Core of a small geared drive, seven per arm, 2,100 a year. Datum: the output axis and the drive's rear face (z 0); the body runs to -x, mm. Room: x -29.6 to 10.4, y ±10, between covers at z 4.7 and 22.2.

On the centreline it locates:
- the motor, Ø16 x 17, at x -20.5, front at z 22.2;
- a gear pin, Ø2.5, at x -10.75, from z 18.9 up, held at its upper end by a bush, which takes 540 of its 740 N at stall and leaves 200 N here;
- a bearing, 4 x 11 x 4, at x 0, z 16.6 to 20.6, and above it in the same bore, down to z 20.7, the upper cover's Ø10.98 ring, which centres that cover.

These centres set the first and the last gear mesh. A 6 mm magnet turns under the bearing, z 13 to 16. A circuit board comes in from the rear, x -9.6 to 9.1, and stops at z 11.2. Its plug sockets, 9.9 wide, look out of both long sides at x -1.85, below z 10.2. Screws of 2 mm pass at x -27.4 and 8.2, y ±7.8, and Ø2.16 pegs enter at x -12, y ±7.6. The motor gives off about 2 W.

Two demands settle the material: the three seats must keep their centres, and 2 W must get out of a small body. Aluminium 6061 does both. It is milled from flat bar in two set-ups, rear side first. The second finishes all three seats together, so no reclamping error enters the mesh.

The motor's bore is Ø16.05 and leaves 2 mm of wall on each side. Between that bore and the pin's seat there is 0.46 mm below the lead-ins, and only 0.07 mm between them at the top face, the thinnest wall. The pin stands 3.3 mm deep, so 200 N press with about 200 / (2.5 x 3.3) = 24 MPa.

From z 15.6 up the case is solid except for the seats and the through holes, and a 0.8 mm shoulder stops the bearing's outer ring. Below that a bay holds the board against a ledge, with openings for both sockets and a way for the motor's wires.

Four grooves, 0.5 mm deep, run round each corner for cooling. Anodising finishes it.

The part in FreeCAD (millimetres):

```python
"""Middle case. It sets the centres of the first and the last mesh: motor, inner pin and lower bearing are all seated in it."""

import FreeCAD as App
import Part
from FreeCAD import Vector
from math import radians, sqrt, tan

SERVO_L = 40
SERVO_W = 20
SERVO_R = 1
NOSE = 10.4  # output axis to the near end
MID_X = NOSE - SERVO_L / 2
CASE_Z = 4.7
DECK_Z = 22.2
CORNERS = [(MID_X + x, y) for x in (-17.8, 17.8) for y in (-7.8, 7.8)]  # the four long screws
CASE_HOLE = 2.2
PEGS = [(-12, -7.6), (-12, 7.6)]
SLIP = 0.02
MOUTH = 0.3
WEB_Z = 15.6  # from here up the middle case is solid, and holds the lower bearing and the inner pin
GROOVE_Z, GROOVE_PITCH, GROOVES = 9.6, 3, 4  # cooling grooves round the corners
GROOVE_W, GROOVE_DEPTH, GROOVE_L, GROOVE_R = 1.2, 0.5, 2.6, 4  # length at full depth, and the radius of its run-out
SOCKET_X = -1.85
SOCKET_W = 9.9
BOARD_Z, BOARD_T = 10.2, 1
BAY_X, BAY_STEP, BAY_R = -9.7, 5.9, 1.6  # electronics bay: its wall to the motor, and where it narrows between the screws
BAY_LOW, BAY_HIGH = (9.2, 8.8, 5.5), (8.4, 8, 4.7)  # end, half width and narrow half width, under and over the board's ledge
WIRE_WAY_W, WIRE_WAY_H = 4, 3
STAGES = [  # module, pinion, wheel, pressure angle, then (shift, thinning of every tooth) for the pinion and for the wheel: 266.8 to 1
    (0.3, 11, 54, 20, (0.4, 0.04), (-0.4, 0.04)),
    (0.3, 12, 52, 20, (0.6, 0.01), (-0.55, 0.08)),  # the larger shift leaves this pinion a rim round the inner pin
    (0.4, 10, 38, 25, (0.2, 0.02), (-0.2, 0.02)),
    (0.5, 10, 33, 25, (0.2, 0.02), (-0.2, 0.02))]
SPANS = [m * (pinion + wheel) / 2 for m, pinion, wheel, *_ in STAGES]
INNER_X = -SPANS[3]  # pin of the first and the third gear
MOTOR_X = INNER_X - SPANS[0]
MOTOR_SEAT = 16.05
INNER_PIN_D = 2.5
INNER_PIN_Z = 18.9
PIN_DRILL, PIN_DRILL_Z = INNER_PIN_D - 0.1, 18.3  # the drilled hole under the inner pin's reamed seat
PIN_MOUTH = 0.1
BEARING_FLOAT = 0.1
LOW_BEARING = (4, 11, 4)
LOW_BEARING_Z = 16.6
RING_LEDGE = 0.8
FIT = 0.1


def drill(points, d, z):
    """Holes from the deck down to z."""
    return [Part.makeCylinder(d / 2, DECK_Z - z, Vector(x, y, z)) for x, y in points]


def mouth(x, d, depth):
    """The 45 degree lead-in of a hole in the deck."""
    return Part.makeCone(d / 2, d / 2 + depth, depth, Vector(x, 0, DECK_Z - depth))


def block(x, y, z, r=0):
    """A box between two values on each axis, with its upright edges rounded to r."""
    box = Part.makeBox(x[1] - x[0], y[1] - y[0], z[1] - z[0], Vector(x[0], y[0], z[0]))
    if r:
        box = box.makeFillet(r, [e for e in box.Edges if e.BoundBox.ZLength > 1])
    return box


def bay(sizes, z):
    """The electronics bay up to z, which narrows between two corner screws."""
    end, half, narrow = sizes
    wide = block((BAY_X, BAY_STEP), (-half, half), (CASE_Z, z), BAY_R)
    return wide.fuse(block((0, end), (-narrow, narrow), (CASE_Z, z), BAY_R)).removeSplitter()


def corner_grooves(z):
    """The grooves round the four corners, centred on z."""
    x, y = MID_X + SERVO_L / 2, SERVO_W / 2
    floor_x, floor_y = x - GROOVE_DEPTH, y - GROOVE_DEPTH
    end_x, end_y = x - GROOVE_L, y - GROOVE_L
    out_x, out_y = floor_x + GROOVE_R, floor_y + GROOVE_R
    low, s = z - GROOVE_W / 2, sqrt(0.5)

    def p(px, py):
        return Vector(px, py, low)

    edges = [
        Part.Arc(p(end_x - GROOVE_R, out_y), p(end_x - s * GROOVE_R, out_y - s * GROOVE_R), p(end_x, floor_y)),
        Part.LineSegment(p(end_x, floor_y), p(floor_x - SERVO_R, floor_y)),
        Part.Arc(p(floor_x - SERVO_R, floor_y),
                 p(floor_x - (1 - s) * SERVO_R, floor_y - (1 - s) * SERVO_R),
                 p(floor_x, floor_y - SERVO_R)),
        Part.LineSegment(p(floor_x, floor_y - SERVO_R), p(floor_x, end_y)),
        Part.Arc(p(floor_x, end_y), p(out_x - s * GROOVE_R, end_y - s * GROOVE_R), p(out_x, end_y - GROOVE_R)),
        Part.LineSegment(p(out_x, end_y - GROOVE_R), p(out_x, out_y)),
        Part.LineSegment(p(out_x, out_y), p(end_x - GROOVE_R, out_y))]
    groove = Part.Face(Part.Wire([e.toShape() for e in edges])).extrude(Vector(0, 0, GROOVE_W))
    pair = [groove, groove.mirror(Vector(MID_X, 0, 0), Vector(1, 0, 0))]
    return pair + [g.mirror(Vector(0, 0, 0), Vector(0, 1, 0)) for g in pair]


pin_r = PIN_DRILL / 2
case = block((MID_X - SERVO_L / 2, MID_X + SERVO_L / 2), (-SERVO_W / 2, SERVO_W / 2), (CASE_Z, DECK_Z), SERVO_R)
for x, d, z, lead in ((MOTOR_X, MOTOR_SEAT, CASE_Z, MOUTH), (0, LOW_BEARING[1] + SLIP, LOW_BEARING_Z - BEARING_FLOAT, MOUTH),
                      (INNER_X, INNER_PIN_D + SLIP, INNER_PIN_Z, PIN_MOUTH)):
    case = case.cut(drill([(x, 0)], d, z))
    case = case.cut(mouth(x, d, lead))
case = case.cut(Part.makeCylinder(pin_r, INNER_PIN_Z - PIN_DRILL_Z, Vector(INNER_X, 0, PIN_DRILL_Z)))
tip = pin_r * tan(radians(20))
case = case.cut(Part.makeCone(0, pin_r, tip, Vector(INNER_X, 0, PIN_DRILL_Z - tip)))
case = case.cut(drill([(0, 0)], LOW_BEARING[1] - 2 * RING_LEDGE, WEB_Z))
case = case.cut(drill(CORNERS + PEGS, CASE_HOLE, CASE_Z))
case = case.cut(bay(BAY_HIGH, WEB_Z))
case = case.cut(bay(BAY_LOW, BOARD_Z + BOARD_T))
case = case.cut(block((MOTOR_X, 0), (-WIRE_WAY_W / 2, WIRE_WAY_W / 2), (CASE_Z, CASE_Z + WIRE_WAY_H)))
half = SOCKET_W / 2 + FIT
case = case.cut(block((SOCKET_X - half, SOCKET_X + half), (-SERVO_W, SERVO_W), (CASE_Z, BOARD_Z + FIT)))
for k in range(GROOVES):
    case = case.cut(corner_grooves(GROOVE_Z + k * GROOVE_PITCH))

result = case.removeSplitter()
Part.show(result)
```
